Design the cylinder of a hand pump for a hydraulic jack. Heights are from its lower end face.

- The lower end seals on a copper washer, 16 mm outside and 9 mm inside, in a 16.5 mm well.
- The well opens into an M18 x 1.5 thread, from 0.75 mm up to the top of an iron boss at 21 mm.
- The plunger is 11.96 mm across with an O-ring near its lower end. That end travels from 1 to 20.5 mm, and the plunger goes in from above.
- The lever's yoke lands on the top face, at 61 mm, to end the down stroke. Its spurs touch the side near the top, about 11 mm from the axis (9 mm beyond it, seen from the lever, and 6.3 mm to either side), to end the up stroke.
- Above the boss, keep within 28 mm across.
- Oil at up to 76 MPa. Outdoor use.
- It must be tightened with an ordinary spanner. 20,000 a year.

Hexagon bar, 20 mm across flats, gives the spanner its faces without milling. The same faces take the yoke's spurs. The steel is 42CrMo4, quenched and tempered, since the wall is thin: at the 16 mm nose, round a 12 mm bore, 76 MPa makes a hoop stress of 271 MPa.

The bar is turned down below 34 mm. The first 3 mm are a plain nose that enters the well and presses the washer, and the M18 x 1.5 thread follows. Above 34 mm the hexagon stays, 27 mm high, with chamfered ends.

The bore is drilled and reamed right through, 61 mm or about five diameters. At the top of its stroke the plunger is still guided over 38 mm. A chamfer at the upper mouth, 13 mm wide, lets the O-ring in without cutting it. The flat top face takes the yoke's landing.

CAD program (OpenSCAD, mm):

```openscad
// Pump barrel.

$fn = 96;

WELL_Z = 24.5;
PLUNGER_D = 12;
WASHER_D = 16;
WASHER_T = 1.5;
BARREL_AF = 20;
BARREL_TOP = 87;
BARREL_HEX_Z = 60;
BARREL_THREAD = 18;
BARREL_NOSE = 3;
BARREL_Z = WELL_Z + WASHER_T;
BARREL_OUTLINE = [
    [WASHER_D, 0],
    [WASHER_D, BARREL_NOSE],
    [BARREL_THREAD, BARREL_NOSE + 1],
    [BARREL_THREAD, BARREL_HEX_Z - BARREL_Z],
    [BARREL_AF - 0.5, BARREL_HEX_Z - BARREL_Z],
    [BARREL_AF + 3.5, BARREL_HEX_Z - BARREL_Z + 1.2],
    [BARREL_AF + 3.5, BARREL_TOP - BARREL_Z - 1.2],
    [BARREL_AF - 0.5, BARREL_TOP - BARREL_Z]
];
eps = 0.01;

// Half a section through [diameter, height] points, to revolve about z.
module half(points) {
    polygon([for (p = points) [p[0] / 2, p[1]]]);
}

top = BARREL_TOP - BARREL_Z;

module turned() {
    rotate_extrude()
        half(concat(
            [[PLUNGER_D, 0]],
            BARREL_OUTLINE,
            [[PLUNGER_D + 1, top], [PLUNGER_D, top - 1.5]]
        ));
}

module barrel() {
    intersection() {
        translate([0, 0, -eps])
            cylinder(d = BARREL_AF / cos(30), h = top + 2 * eps, $fn = 6);
        turned();
    }
}

barrel();
```
